At the front of each arm of a walking trainer, one part joins arm tube, hip bracket, forearm rest and hand grip; 200 are needed a year. Taking the hip bracket's centre on the arm's axis as datum, the steel arm tube (38 mm, wall 4.5) ends 32 mm behind and has vertical 8 mm cross holes 52 and 82 mm behind; the bracket, 44 mm long, bolts on from below with two M8 screws at ±11 mm, its face 21 mm under the axis. The rest's spacer, 21 mm above the axis, reaches from 21 mm behind to 65 mm ahead with M5 screws 12 mm behind and 56 mm ahead, a 20 mm grip tube slides in from the front and is locked by an M6 lever from below, 79 mm ahead, and the bracket brings in 1,000 N downward, acting 147 mm ahead and 214 mm to one side.

Everything here sits round one axis, so the sleeve is turned and bored from bar, 50 mm thick over most of its length, with two flats milled later.

The sideways load is the worst. It tips the bracket about the far edge of its flat, which is 27 mm wide, so 1,000 N at 227.6 mm from that edge pulls the two M8 screws, 13.6 mm from it, with some 17 kN together. That asks for 7075, and for thread: between flat and bore there are 10.9 mm.

The rear socket, 38.2 mm wide and 70 mm deep, takes the arm tube, and two 8 mm cross holes take pins through both. Ahead of it the bore drops to 20.25 mm for the grip tube, whose end can slide back as far as the arm tube.

The lower flat is 45 mm long, 1 mm more than the bracket, so the bracket drops in easily, but its ends still let it turn by about 2°. It has to be set square before the M8 screws are tightened, and their grip then holds it. The upper one is 88 mm long for the rest. At the lever the sleeve grows to 54 mm, which lengthens the M6 thread.

The part in FreeCAD (millimetres):

```python
"""Arm sleeve. The origin lies on the axis at the rear end; z runs forward and x down. The hip bracket's centre is at z = 102."""

import FreeCAD as App
import Part
from FreeCAD import Vector

ARM_D = 38
ARM_END = 60
SLEEVE_D, SLEEVE_L, SLEEVE_Y, SLEEVE_FLAT, SLEEVE_PINS, SLEEVE_CLAMP, SPRING_PIN = 50, 190, 130, 21, (20, 50), 181, 8
GRIP_TUBE_D = 20
REST_SCREWS = (40, -28)
HIP_Y = 28
NECK_W = 44


def span(size, at=0):
    return at - size / 2, at + size / 2


def block(x, y, z):
    return Part.makeBox(x[1] - x[0], y[1] - y[0], z[1] - z[0], Vector(x[0], y[0], z[0]))


def drill(x, z, d):
    return Part.makeCylinder(d / 2, x[1] - x[0], Vector(x[0], 0, z), Vector(1, 0, 0))


def tap(x, z, m):
    """Threads are plain at their major diameter."""
    return drill(x, z, m)


def turned(profile):
    """Revolves corners (radius, z) about Z."""
    points = [Vector(r, 0, z) for r, z in profile]
    face = Part.Face(Part.makePolygon(points + points[:1]))
    return face.revolve(Vector(0, 0, 0), Vector(0, 0, 1), 360)


SLEEVE = [(22, 0), (SLEEVE_D / 2, 3), (SLEEVE_D / 2, 171), (27, 173), (27, SLEEVE_L - 2), (25, SLEEVE_L)]
SLEEVE_SOCKET = [(ARM_D / 2 + 0.9, 0), (ARM_D / 2 + 0.1, 0.8), (ARM_D / 2 + 0.1, SLEEVE_Y - ARM_END)]
SLEEVE_BORE, SLEEVE_FLATS = GRIP_TUBE_D + 0.25, (span(NECK_W + 1, SLEEVE_Y - HIP_Y), (80, 168))

sleeve = turned([*SLEEVE, (SLEEVE_BORE / 2, SLEEVE_L), (SLEEVE_BORE / 2, SLEEVE_SOCKET[-1][1]), *SLEEVE_SOCKET[::-1]])
sleeve = sleeve.cut(block((SLEEVE_FLAT, 30), span(60), SLEEVE_FLATS[0]))
sleeve = sleeve.cut(block((-30, -SLEEVE_FLAT), span(60), SLEEVE_FLATS[1]))

holes = [tap((0, SLEEVE_FLAT + 1), z, 8) for z in span(22, SLEEVE_Y - HIP_Y)]
holes += [tap((-SLEEVE_FLAT - 1, 0), SLEEVE_Y - y, 5) for y in REST_SCREWS]
holes.append(tap((0, 28), SLEEVE_CLAMP, 6))
holes += [drill(span(SLEEVE_D + 2), z, SPRING_PIN) for z in SLEEVE_PINS]
for hole in holes:
    sleeve = sleeve.cut(hole)

result = sleeve.removeSplitter()
Part.show(result)
```
